People pull and lean on a robot's plastic handle, and this part passes that load into the frame, a 5 mm aluminium plate. Take as datum the axis of a 63 mm upright pipe, at the plate's upper face. The plate has two M5 threads 22 mm behind the axis, 48 mm to either side, and ends 78 mm behind it. The handle's four screw bosses, for 5.5 mm screws, end in an upright plane 79 mm behind, at ±60 mm sideways and at heights of 14 and 26 mm. The load is 250 N, backward or downward, 139 mm behind the axis and 65 mm up. The same two M5 screws hold down the robot's upper cover, which is located elsewhere. 1,500 a year.

An angle of sheet steel joins the upright plane to the flat one with a single bend. The load's moment at the foot is 250 × 65 = 16.3 N m. With 3 mm sheet, 140 mm wide at the bend, that gives 16,300 / 210 = 77 MPa, low enough for plain DC01.

The foot runs forward on the plate to the two threads. Tipping over its heel, it pulls on them with about 16,300 / 51 = 320 N, or 160 N a screw. It narrows to 116 mm toward the screws, where less moment is left, and a 69 mm round cut keeps it 3 mm clear of the pipe.

The holes over the M5 threads are 6.6 mm wide, so that the bracket doesn't fight whatever locates the cover. The upright is 35 mm high and has four 6 mm holes. The blank is laser-cut, bent and zinc-plated.

The model, in CadQuery:

```python
"""Handle bracket. Leads the handle's load into the top plate; its two screws hold the hood, which is the robot's upper cover.

+X is forward and +Z up. The brief's datum, the pipe's axis at the plate's upper face, lies at (NECK_X, 0, TOP_TOP) = (-91, 0, 880).
"""

import cadquery as cq

NECK_X = -91


def four(x, y, at=(0, 0)):
    return [(at[0] + sx * x, at[1] + sy * y) for sx in (1, -1) for sy in (1, -1)]


PLATE_T = 5
TOP_Z = 875
TOP_TOP = TOP_Z + PLATE_T
HANDLE_BRACKET_X = -170
HANDLE_BRACKET_T = 3
HANDLE_BOSS_Y = 60
HANDLE_BOSS_Z = 900
HANDLE_BOSS_PITCH = 12
HANDLE_BOSSES = four(HANDLE_BOSS_Y, HANDLE_BOSS_PITCH / 2, (0, HANDLE_BOSS_Z))
HOOD_SCREWS = [(NECK_X - 22, y) for y in (48, -48)]  # over the plate's M5 threads, and reached from above
DUCT_D = 63
CLEAR = {3: 3.4, 4: 4.5, 5: 5.5, 6: 6.6, 8: 9}
FAR = 400  # longer than any side of the part


def level(z):
    return cq.Workplane("XY", origin=(0, 0, z))


def folded(x, top, foot_z, toe, t, width):
    """An upright whose back is at x, with a foot toward +X, bent at one thickness inside."""
    return (
        cq.Workplane("XZ")
        .moveTo(x, top)
        .lineTo(x, foot_z + 2 * t)
        .tangentArcPoint((x + 2 * t, foot_z), relative=False)
        .lineTo(toe, foot_z)
        .lineTo(toe, foot_z + t)
        .lineTo(x + 2 * t, foot_z + t)
        .tangentArcPoint((x + t, foot_z + 2 * t), relative=False)
        .lineTo(x + t, top)
        .close()
        .extrude(width / 2, both=True)
    )


FRONT = cq.Workplane("YZ")


def drill(plane, points, d):
    """Posts square to a plane, to cut holes with."""
    return plane.pushPoints(points).circle(d / 2).extrude(FAR, both=True)


HANDLE_TOE = HOOD_SCREWS[0][0] + 8
HANDLE_TOP = HANDLE_BOSS_Z + HANDLE_BOSS_PITCH + 3

heel, toe = HANDLE_BOSS_Y + 10, HOOD_SCREWS[0][1] + 10
half = [(HANDLE_BRACKET_X - 10, heel), (HANDLE_BRACKET_X + 15, heel), (HANDLE_BRACKET_X + 35, toe), (0, toe)]
outline = (
    level(TOP_TOP)
    .polyline([(x, -y) for x, y in half] + half[::-1])
    .close()
    .extrude(FAR, both=True)
    .edges("|Z")
    .fillet(5)
)

bracket = (
    folded(HANDLE_BRACKET_X, HANDLE_TOP, TOP_TOP, HANDLE_TOE, HANDLE_BRACKET_T, FAR)
    .intersect(outline)
    .cut(drill(level(TOP_TOP), [(NECK_X, 0)], DUCT_D + 6))
    .cut(drill(level(TOP_TOP), HOOD_SCREWS, CLEAR[6]))  # wide, so that these screws don't place the hood
    .cut(drill(FRONT, HANDLE_BOSSES, 6))
)

result = bracket
```
